Design the shaft of a peristaltic pump rotor. Silicone tubes stretched round the rotor pull it sideways with 2 x 50 = 100 N, and a stepper motor drives it with 0.55 N m at most.

All positions are from the rotor's middle, along the axis.

- Two ball bearings, bore 6 mm and 5 mm wide, carry it. Their inward faces lie 46 mm to the front and 44 mm to the rear, and the shaft must keep them apart.
- Three plastic discs, bore 8 mm, sit at the middle and 36 mm to either side. Each has a radial M3 set screw at its mid-thickness, all on one side.
- A coupling hub, bore 5 mm, reaches from 73.5 to 80.5 mm to the rear. Its M3 set screw is at 77 mm, on the opposite side.

The discs slide on from an end and must come off again for service. Spilt reagent and ethanol can run along the front part. We need 500 a year.

The bores fix the steps, 8, 6 and 5 mm, so the question is whether 8 mm is strong enough. With all 100 N in the middle of the 95 mm between bearing centres, bending is 100 x 95 / 4 = 2375 N mm, 48 MPa on the round section and slightly more at the middle flat. 303 stainless steel bears that, and spills too. The shaft is turned, its bearing seats are ground, and it is passivated.

- The middle part is 7.95 mm thick, so the discs slide on. Its ends are the shoulders that keep the bearings 90 mm apart.
- The bearing seats measure 6.006 mm, a light press fit in the inner rings.
- The 4.98 mm drive end sees 16 x 550 / (π x 4.98³) = 23 MPa of shear, and somewhat more at its flat.
- Each set screw has a flat only 4 mm long. It carries the torque, places the disc along the shaft, and keeps screw marks below the round surface, so the discs still come off.

The model, in OpenSCAD:

```openscad
// Rotor shaft, upright: z = 0 is the rotor's middle, and the rear is up.

$fn = 96;

PLATE = 2;
WALL_Y = 3.5;  // front of the wall behind the pump; it and MID_Y, the rotor's middle, are places in the machine
MID_Y = -66;
SPAN = 92;
BEARING_BORE = 6;
BEARING_W = 5;
BEARING_BOSS = 2;
JOURNAL = BEARING_BORE + 0.006;
SHAFT_D = 8;
DRIVE_D = 5;
FLAT = 0.5;
DISC_PITCH = 36;
MOUNT_L = 42;
COUPLING_L = 23;
COUPLING_HUB = 7;
COUPLING_SCREWS = [-8, 8];
PUMP_MOTOR_SHAFT = 24;  // NEMA 17
MOTOR_Y = WALL_Y + PLATE + MOUNT_L;
COUPLING_Y = MOTOR_Y - PUMP_MOTOR_SHAFT + COUPLING_HUB - COUPLING_L / 2;
PLAY = 0.05;
SHOULDER = SPAN / 2 - BEARING_BOSS;
SHAFT_START = -SPAN / 2 - BEARING_W;
SHAFT_END = COUPLING_Y - MID_Y - COUPLING_L / 2 + COUPLING_HUB;
CHAMFER = 0.3;

// diameter, start, end
SHAFT_STEPS = [
    [JOURNAL, SHAFT_START, -SPAN / 2],
    [SHAFT_D - PLAY, -SPAN / 2, SHOULDER],
    [JOURNAL, SHOULDER, SHOULDER + BEARING_W + 0.5],
    [DRIVE_D - 0.02, SHOULDER + BEARING_W + 0.5, SHAFT_END]
];

// distance from the axis, height
DISC_FLATS = [for (k = [-1:1]) [SHAFT_D / 2 - FLAT, k * DISC_PITCH]];
DRIVE_FLAT = [DRIVE_D / 2 - FLAT, COUPLING_Y - MID_Y + COUPLING_SCREWS[0]];
FLAT_L = 4;

module stepped_shaft() {
    rotate_extrude()
        polygon([
            [0, SHAFT_START],
            [SHAFT_STEPS[0][0] / 2 - CHAMFER, SHAFT_START],
            for (s = SHAFT_STEPS) each [
                [s[0] / 2, max(s[1], SHAFT_START + CHAMFER)],
                [s[0] / 2, min(s[2], SHAFT_END - CHAMFER)]
            ],
            [SHAFT_STEPS[3][0] / 2 - CHAMFER, SHAFT_END],
            [0, SHAFT_END]
        ]);
}

module flat_cutter() {
    cube([2, SHAFT_D, FLAT_L], center = true);
}

difference() {
    stepped_shaft();
    for (f = DISC_FLATS)
        translate([f[0] + 1, 0, f[1]]) flat_cutter();
    translate([-DRIVE_FLAT[0] - 1, 0, DRIVE_FLAT[1]]) flat_cutter();
}
```
